Grip for a rubber track belt: one bar across the belt at every pitch, biting into mud and soil.

- Belt: 150 mm wide and 10 mm thick, bars every 59 mm. It bends round wheels of 165 mm radius with the bars outside.
- Fixing holes in the belt, from the bar's centre: 58 mm to either side across the belt and 9 mm to either side along it. Fasteners are 5 mm thick.
- Worst load: one bar catches an edge along its whole length and takes the track's full pull of 2.04 kN.
- It must bite whether the robot drives forward or back.
- Constant wear, stones and wet soil.
- 11,200 a year.

At 11,200 a year a progressive die pays for itself: it pierces, notches, folds and crops the bar from strip. That suits a channel of constant section in 2 mm S355MC.

The channel lies with its back on the belt and its two ribs toward the ground, so one rib leads in each direction. It is 42 mm wide, which leaves 17 mm of free belt to the next bar for bending, and 140 mm long, so its ends stay 5 mm inside the belt's edges.

The ribs make it 12 mm high. With 2.04 kN along the tip of one rib, that side of the back lifts off the belt and carries the whole moment as far as its fasteners. The lever to the middle of the back is 11 mm: 22.4 N m on 86 mm³, with two holes taken off, is 260 MPa. That is 11% over the 235 MPa at which S235 yields, so a bar of that steel would bend a little for good. The strip is therefore S355MC, which takes the same folds and yields at 355 MPa: the worst load stays 27% below that. A sharp stone under a short piece of rib can still dent it. Four 5.2 mm holes give the 5 mm fasteners a little play.

CAD program (FreeCAD, mm):

```python
"""Cleat."""

import FreeCAD as App
import Part
from FreeCAD import Vector

CLEAT_L = 140
CLEAT_W = 42
CLEAT_H = 12
CLEAT_T = 2  # S355MC: in S235 the back would yield under the track's full pull
RIVET_D = 5
RIVET_GRID = (116, 18)
RIVET_PLAY = 0.2
SIDES = (-1, 1)  # the two signs, for either side of the middle


def grid(dx, dy):
    return [(a * dx / 2, b * dy / 2) for a in SIDES for b in SIDES]


def long_edges(shape, z):
    """The edges along the cleat at height z."""
    return [e for e in shape.Edges if abs(e.CenterOfMass.x) < 0.01 and abs(e.CenterOfMass.z - z) < 0.01]


half = CLEAT_W / 2
cleat = Part.makeBox(CLEAT_L, CLEAT_W, CLEAT_H, Vector(-CLEAT_L / 2, -half, 0))
cleat = cleat.cut(Part.makeBox(CLEAT_L, CLEAT_W - 2 * CLEAT_T, CLEAT_H, Vector(-CLEAT_L / 2, -half + CLEAT_T, CLEAT_T)))

# The inside radius of the folds is the sheet's thickness
cleat = cleat.makeFillet(CLEAT_T, long_edges(cleat, CLEAT_T))
cleat = cleat.makeFillet(2 * CLEAT_T, long_edges(cleat, 0))

for x, y in grid(*RIVET_GRID):
    cleat = cleat.cut(Part.makeCylinder((RIVET_D + RIVET_PLAY) / 2, CLEAT_T + 2, Vector(x, y, -1)))

result = cleat
Part.show(result)
```
